- End fitting for the filler-wire guide of a welding head. One sits at each end; they hold a plastic liner between them and lead the wire in and out.
- Guide body: 108 mm long, with an M10 x 1.5 thread in each end face and an 8.5 mm bore between.
- Liner: 4 mm outside, 2.5 mm bore, 138 mm long. It sticks out 15 mm beyond each end face and must not shift.
- Wire: 0.8 to 1.6 mm, pushed through by a feeder. It must not catch on any edge, in either direction.
- The liner is changed when worn, so the fittings come off often.
- 200 a year.

A wire that snags stops the weld, so the bore comes first. It is 2.2 mm, 0.3 mm narrower than the liner's, with a gap of only 0.6 mm between them. The thickest wire still has 0.6 mm of play in it. At the outer end it opens to a 5 mm funnel. Inside, the cone that the drill leaves guides the wire over the step, 0.2 mm at most, when it comes from the liner's side. The other way, the narrower bore does it. The liner can sit 0.05 mm off centre in its seat, so with equal bores its square end could stand that far into the wire's path and catch it. Now the edge of the nipple's bore stays at least 0.1 mm inside the liner's, and a liner that is cut square goes in as it is.

The liner sits in a 4.1 mm seat whose floor is 15 mm beyond the guide's face. Two nipples and the 108 mm body add up to 138 mm, so the liner is trapped with no clamp and slides out once one nipple is off.

The M10 thread is 5 mm long, with a 3 mm relief under a 14 mm shoulder that seats on the guide. From there the outside steps down to 11 mm and tapers to 8 mm at the end, 36 mm out. The fitting comes off often, and if it were smooth and round all over, there would be nothing to turn it by. So the 14 mm collar has a straight knurl over its outer 10 mm, with 44 grooves 0.4 mm deep, and fingers can tighten and loosen it.

Brass C360 turns cleanly, in two chuckings, and leaves a smooth bore for the wire.

CAD program (FreeCAD, mm):

```python
"""Wire nipple. The two nipples trap the liner between them. Their bore is narrower than the liner's, with a cone at each end, so that the wire meets no edge. The collar is knurled for the fingers."""

import math
import FreeCAD as App
import Part
from FreeCAD import Vector


def tan(a):
    return math.tan(math.radians(a))


def half_section(points):
    """The face to revolve about z, through (r, z)."""
    return Part.Face(Part.makePolygon([Vector(r, 0, z) for r, z in [*points, points[0]]]))


NIPPLE_OUTSIDE = [(4.2, -8), (5, -7.2), (5, -3), (4, -3), (4, 0), (7, 0), (7, 14), (5.5, 16), (5.5, 30), (4, 36)]
LINER, LINER_SEAT, FUNNEL = (2.5, 4), (4.1, 15), 5  # the guide's liner: bore, outside; its seat in a nipple: diameter, height of the floor; mouth of the nipple's funnel
BORE_STEP = 0.3  # by how much the nipple's bore is narrower than the liner's, which can sit 0.05 off centre
KNURL = (44, 0.4, 4, 15)  # straight grooves round the collar: number, depth, and the heights of their ends; they run out in the taper

bore, (seat, floor), start, end = LINER[0] - BORE_STEP, LINER_SEAT, NIPPLE_OUTSIDE[0][1], NIPPLE_OUTSIDE[-1][1]
grooves, deep, low, high = KNURL
axis = Vector(0, 0, 1)

nipple = half_section([
    *NIPPLE_OUTSIDE,
    (FUNNEL / 2, end),
    (bore / 2, end - (FUNNEL - bore) / 2),
    (bore / 2, floor + (seat - bore) / 2 / tan(59)),
    (seat / 2, floor),
    (seat / 2, start),
]).revolve(Vector(0, 0, 0), axis, 360)

side = deep * math.sqrt(2)
groove = Part.makeBox(side, side, high - low, Vector(-side / 2, -side / 2, 0))
groove.rotate(Vector(0, 0, 0), axis, 45)
groove.translate(Vector(NIPPLE_OUTSIDE[5][0], 0, low))
nipple = nipple.cut([groove.rotated(Vector(0, 0, 0), axis, i * 360 / grooves) for i in range(grooves)])

result = nipple.removeSplitter()
Part.show(result)
```
